Inside a slim lifting unit, a flat cable rolls up and down right behind a toothed belt. Something has to keep the two apart over the whole stroke.

Positions are from the unit's vertical tool axis (y to the rear, x across) and its lower edge (z).

- Belt and belt clamp reach back to y 49.5. On the cover's side the belt's back runs at x 5.5, and the clamp rises no higher than z 263.
- The cable is 4.5 mm wide, from x 0.75 to 5.25, and its front leg lies at y 50.9.
- A moving arm passes below x 0. Behind the cable's front leg, at y 51.9 to 53.2, its finger rises to x 5.25.
- The two must be kept apart from z 100 to 277.
- It hangs from the side cover, whose inner face is at x 7.75. M2 countersunk screws come through at (y, z) (44.5, 285), (53.5, 264.5), (53.5, 182.5) and (53.5, 161.5), and reach 2 mm in.
- The carriage comes up to y 41.5 near the top.
- Load: only the cable's own spring.
- Yearly need: 300.

Between belt clamp and cable there are 1.4 mm. A wall 1 mm thick, from y 49.9 to 50.9, leaves 0.4 mm to the clamp and gives the cable its running face. It reaches from the cover side down to x 0.4, so it covers the cable's full width and still passes the moving arm by 0.4 mm.

The wall needs a foot to hang from. I mill both from one piece of 6061: a strip 2 mm thick against the cover, with the wall along its front edge. Two millimetres hold about four turns of M2 thread, and the screws end flush. The wall stands 5.35 mm above the strip, short enough to mill at 1 mm thickness.

At the top the strip widens forward to y 42 to reach the first screw, 0.5 mm behind the carriage. There it passes the belt's back by only 0.25 mm, so that screw must not stand proud. The other three must not either: the arm's finger passes 0.5 mm from the ends of the lower two, and the cable's bend passes as close to the one at z 264.5. The piece is tumbled, so no burr meets the cable, then anodised.

The model, in CadQuery:

```python
"""Cable guide."""

import cadquery as cq

HALF = 8.75  # half the unit's width
COVER_T, BODY_H = 1, 289
RIM = HALF - COVER_T
LOOP_Y = (50.9, 67.5)
COVER_GUIDE_SCREWS = ((44.5, 285), (53.5, 264.5), (53.5, 182.5), (53.5, 161.5))
GUIDE_T, FENCE_T, FENCE_X, FENCE_Z = 2, 1, 0.4, (100, 277)

front = LOOP_Y[0] - FENCE_T

plate = (
    cq.Workplane("YZ", origin=(RIM - GUIDE_T, 0, 0))
    .polyline([(front, FENCE_Z[0]), (57, FENCE_Z[0]), (57, BODY_H), (42, BODY_H), (42, 281), (front, 281)])
    .close()
    .extrude(GUIDE_T)
    .edges(cq.selectors.NearestToPointSelector((RIM - GUIDE_T / 2, front, 281)))
    .fillet(3.1)
    .edges("|X and >Y and <Z")
    .fillet(2)
    .edges("|X and (>Z or <Y)")
    .fillet(1)
)

# its fence parts the cable loop from the belt
fence = cq.Workplane(origin=(FENCE_X, front, FENCE_Z[0])).box(
    RIM - GUIDE_T - FENCE_X, FENCE_T, FENCE_Z[1] - FENCE_Z[0], centered=False
)

guide = (
    plate.union(fence)
    .copyWorkplane(cq.Workplane("YZ", origin=(RIM, 0, 0)))
    .pushPoints(COVER_GUIDE_SCREWS)
    .cskHole(2, 2.6, 90)
)

result = guide
```
